Two of these struts, 100 a year, carry the front of a robot's roll cage, one on each side. Each runs level from a forward-facing vertical face, which its axis meets 37 mm from the robot's centre plane and 8 mm below the face's top edge, to an inward-facing vertical plate 152 mm from the centre plane and 106 mm further forward; M5 screws with 15 mm washers sit on that plate, 16 mm above and below the axis. A 19 mm upright aluminium tube is welded on top, 130 mm from the centre plane, and presses down with 253 N when the robot lies on its cage.

The washers leave 17 mm between them, and the first face leaves 8 mm above the axis. A 13 mm tube fits both, with 2 mm for the weld at each washer; the upright's own 19 mm would fit neither.

The ends are 156.4 mm apart on the axis. The upright stands 126.5 mm along it, so the bending moment is at most 253 × 126.5 × 29.9 / 156.4 = 6,120 N mm. A 2 mm wall gives a section modulus of 166 mm³, hence 37 MPa. Welding softens 6061 to roughly 110 MPa of yield, so there is a reserve for a hard landing.

The tube is sawn with two mitres, 47.3° and 42.7° off square. The welds close both ends, and without a vent the heated air would blow through the last of the bead. So a 3 mm hole is drilled through one wall before welding, halfway along and level with the axis, where the bending stress is nil; the hole stays open until the cage is coated, and a drop of sealant then keeps the rain out. Turned over, the same piece fits the other side, and the hole faces rearward on both. It is powder-coated with the finished cage.

The model, in FreeCAD:

```python
"""Cage brace. Drawn along +x, with z up; its axis meets the first face at the origin.

BRACE_ROOT and BRACE_TIP are the ends of its axis in the robot: forward, and outward from the centre plane.
"""

import math

import FreeCAD as App
import Part
from FreeCAD import Vector

BRACE_D = 13
VENT_D = 3  # lets the heated air out during welding
BRACE_ROOT = (335, 37)
BRACE_TIP = (441, 152)

BRACE_WAY = (Vector(*BRACE_TIP) - Vector(*BRACE_ROOT)).normalize()
BRACE_L, BRACE_ANGLE = math.dist(BRACE_ROOT, BRACE_TIP), math.degrees(math.atan2(BRACE_WAY.y, BRACE_WAY.x))


def make_cage_brace():
    start, along = Vector(-20, 0, 0), Vector(1, 0, 0)
    brace = Part.makeCylinder(BRACE_D / 2, BRACE_L + 40, start, along)
    brace = brace.cut(Part.makeCylinder(BRACE_D / 2 - 2, BRACE_L + 40, start, along))

    # the mitred ends, seen from above
    slope = math.tan(math.radians(BRACE_ANGLE))
    y = BRACE_D / 2 + 3
    outline = Part.makePolygon([
        Vector(-y * slope, -y, -BRACE_D),
        Vector(BRACE_L + y / slope, -y, -BRACE_D),
        Vector(BRACE_L - y / slope, y, -BRACE_D),
        Vector(y * slope, y, -BRACE_D),
        Vector(-y * slope, -y, -BRACE_D),
    ])
    brace = brace.common(Part.Face(outline).extrude(Vector(0, 0, 2 * BRACE_D)))

    # through the wall on +y only
    vent = Part.makeCylinder(VENT_D / 2, BRACE_D / 2, Vector(BRACE_L / 2, BRACE_D / 4, 0), Vector(0, 1, 0))
    return brace.cut(vent)


result = make_cage_brace()
Part.show(result)
```
